Please design the frame that sits on the front of a control panel, under the handle of a rotary switch, and holds an exchangeable legend. Volume is 100,000 a year.

The panel has a 10 mm centre hole for the 6 mm square shaft, and screw holes on a 36 mm square or as a level pair 30 mm apart. Two 2.9 x 16 mm screws, with heads 5.5 mm wide and 2.4 mm high, clamp the frame. They must reach 9 mm beyond a 6 mm panel.

The legend is 42.4 mm square and 0.3 mm thick, with 6 mm wide tabs standing out 0.35 mm at top and bottom. Its 18 mm centre hole has a 7 mm wide notch below, where a screwdriver prises it out. It must cover the screws.

The handle's 21 mm hub is pushed back against the frame, up to 50 N, and should stop 5.3 mm from the panel without rubbing the legend. Switches stand at 60 mm centres, indoors.

Screw heads set both the width and the height here. On the 36 mm square, a 6 mm seat reaches 18 + 3 = 21 mm from the centre. A 45 mm frame leaves 1.5 mm of rim outside it. The floor under the heads is 1 mm, so a 16 mm screw still reaches 9 mm past a 6 mm panel. The heads end at 3.4 mm, and the legend lies just above them at 3.6 mm.

The legend snaps under two lips. It measures 43.1 mm over its tabs and the lips stand 42.6 mm apart, so each catches 0.25 mm. Windows 14 mm long leave about 0.8 mm of rim there, which springs outward. They also let the mould form the lips without side cores.

A collar 17.6 mm across rises to 5.3 mm and stops the handle 1.4 mm above the legend. It is open at the bottom, over a 5 mm groove for the screwdriver.

I chose unfilled, flame-retardant polyamide because the rim has to flex; injection moulding suits the volume.

The part in FreeCAD (millimetres):

```python
"""Front frame."""

import math

import FreeCAD as App
import Part
from FreeCAD import Vector

DRAFT, WALL, CORNER = 0.5, 1.2, 0.5
PLAY = 0.2
CLEAR = 3.2
HEAD_ROOM = 6
HANDLE_OUT = 5.5
FRAME, FRAME_R, FRAME_H, FRAME_FLOOR, FRAME_HOLE = 45, 3.8, 4.5, 1, 10
LEGEND = 42.4
LEGEND_R = 2.5
LEGEND_Z = 3.6
LEGEND_HOLE = 18
LEGEND_NOTCH_W = 7
TAB_W, TAB_L, LIP_Z, LIP_SPAN, LIP_RAMP, BLADE_W = 6, 0.35, 4, 14, 0.3, 5
CORNER_PITCH, PAIR_PITCH = 36, 30
CORNERS = [(x * CORNER_PITCH / 2, y * CORNER_PITCH / 2) for x, y in ((-1, 1), (1, -1), (1, 1), (-1, -1))]
PAIR = [(-PAIR_PITCH / 2, 0), (PAIR_PITCH / 2, 0)]


def rounded(size, radius, z):
    """The outline of a square with round corners, centred on the Z axis."""
    a, b = size / 2, size / 2 - radius
    edges = []
    for i, (x, y) in enumerate(((b, b), (-b, b), (-b, -b), (b, -b))):
        circle = Part.Circle(Vector(x, y, z), Vector(0, 0, 1), radius)
        edges.append(Part.ArcOfCircle(circle, i * math.pi / 2, (i + 1) * math.pi / 2).toShape())
        start, end = (
            ((b, a), (-b, a)),
            ((-a, b), (-a, -b)),
            ((-b, -a), (b, -a)),
            ((a, -b), (a, b)),
        )[i]
        edges.append(Part.LineSegment(Vector(*start, z), Vector(*end, z)).toShape())
    return Part.Wire(edges)


def span(x0, x1, y0, y1, z0, z1):
    """A box between limits."""
    return Part.makeBox(x1 - x0, y1 - y0, z1 - z0, Vector(x0, y0, z0))


def circles(places, diameter, z0, z1):
    return [Part.makeCylinder(diameter / 2, z1 - z0, Vector(x, y, z0)) for x, y in places]


lip, collar = (LEGEND + PLAY) / 2, LEGEND_HOLE / 2 - PLAY
slope = math.tan(math.radians(2 * DRAFT))

inset = FRAME_H * slope
frame = Part.makeLoft([rounded(FRAME, FRAME_R, 0), rounded(FRAME - 2 * inset, FRAME_R - inset, FRAME_H)], True, True)
frame = frame.makeFillet(0.5, [e for e in frame.Edges if e.CenterOfMass.z > FRAME_H - 1e-4])
frame = frame.cut(Part.Face(rounded(2 * lip, LEGEND_R, LEGEND_Z)).extrude(Vector(0, 0, FRAME_H)))

# ramps on which the legend's tabs spread the rim
x = -TAB_W / 2 - CORNER
top = lip + LIP_RAMP
bottom = top - (FRAME_H - LIP_Z) / math.tan(math.radians(55))
ramps = Part.makePolygon([
    Vector(x, -top, FRAME_H),
    Vector(x, -bottom, LIP_Z),
    Vector(x, bottom, LIP_Z),
    Vector(x, top, FRAME_H),
    Vector(x, -top, FRAME_H),
])
frame = frame.cut(Part.Face(ramps).extrude(Vector(-2 * x, 0, 0)))

# on any panel the handle is pushed up to this collar, clear of the legend
height = HANDLE_OUT - PLAY - LEGEND_Z
inset = height * slope
base = Vector(0, 0, LEGEND_Z)
ring = Part.makeCone(collar, collar - inset, height, base)
ring = ring.cut(Part.makeCone(collar - WALL, collar - WALL + inset, height, base))
half = LEGEND_NOTCH_W / 2
notch = Part.makePolygon([
    Vector(-half, 0, LEGEND_Z),
    Vector(half, 0, LEGEND_Z),
    Vector(half + inset, 0, LEGEND_Z + height),
    Vector(-half - inset, 0, LEGEND_Z + height),
    Vector(-half, 0, LEGEND_Z),
])
ring = ring.cut(Part.Face(notch).extrude(Vector(0, -LEGEND, 0)))
frame = frame.fuse(ring).removeSplitter()

# room for the screw heads, and for a blade under the legend's notch
room = Part.Face(rounded(LEGEND - 2, LEGEND_R, FRAME_FLOOR)).extrude(Vector(0, 0, LEGEND_Z - FRAME_FLOOR))
room = room.multiFuse(circles(CORNERS, HEAD_ROOM, FRAME_FLOOR, LEGEND_Z))
room = room.cut(Part.makeCylinder(LEGEND_HOLE / 2 + 4, LEGEND_Z - FRAME_FLOOR, Vector(0, 0, FRAME_FLOOR)))
blade = span(-BLADE_W / 2, BLADE_W / 2, -LEGEND_HOLE, -FRAME_HOLE / 2 - WALL, FRAME_FLOOR, LEGEND_Z)
room = room.multiFuse(circles(PAIR, HEAD_ROOM, FRAME_FLOOR, LEGEND_Z) + [blade]).removeSplitter()
frame = frame.cut(room)

# coring behind the middle seat
coring = Part.makeCylinder(LEGEND_HOLE / 2 + 1.5, LEGEND_Z - WALL)
coring = coring.cut(Part.makeCylinder(FRAME_HOLE / 2 + WALL, LEGEND_Z - WALL))
coring = coring.cut(span(-BLADE_W / 2 - WALL, BLADE_W / 2 + WALL, -LEGEND, 0, 0, LEGEND_Z - WALL))
frame = frame.cut(coring)

# holes, and windows that let the rim spring where its lips catch the legend's tabs
holes = [Part.makeCylinder(FRAME_HOLE / 2, LIP_Z)] + circles(CORNERS + PAIR, CLEAR, 0, LIP_Z)
window = 2 * TAB_L + 1.2
for y in (-(LEGEND - 1) / 2, (LEGEND - 1) / 2):
    holes.append(span(-LIP_SPAN / 2, LIP_SPAN / 2, y - window / 2, y + window / 2, 0, LIP_Z))
frame = frame.cut(holes)

result = frame.removeSplitter()
Part.show(result)
```
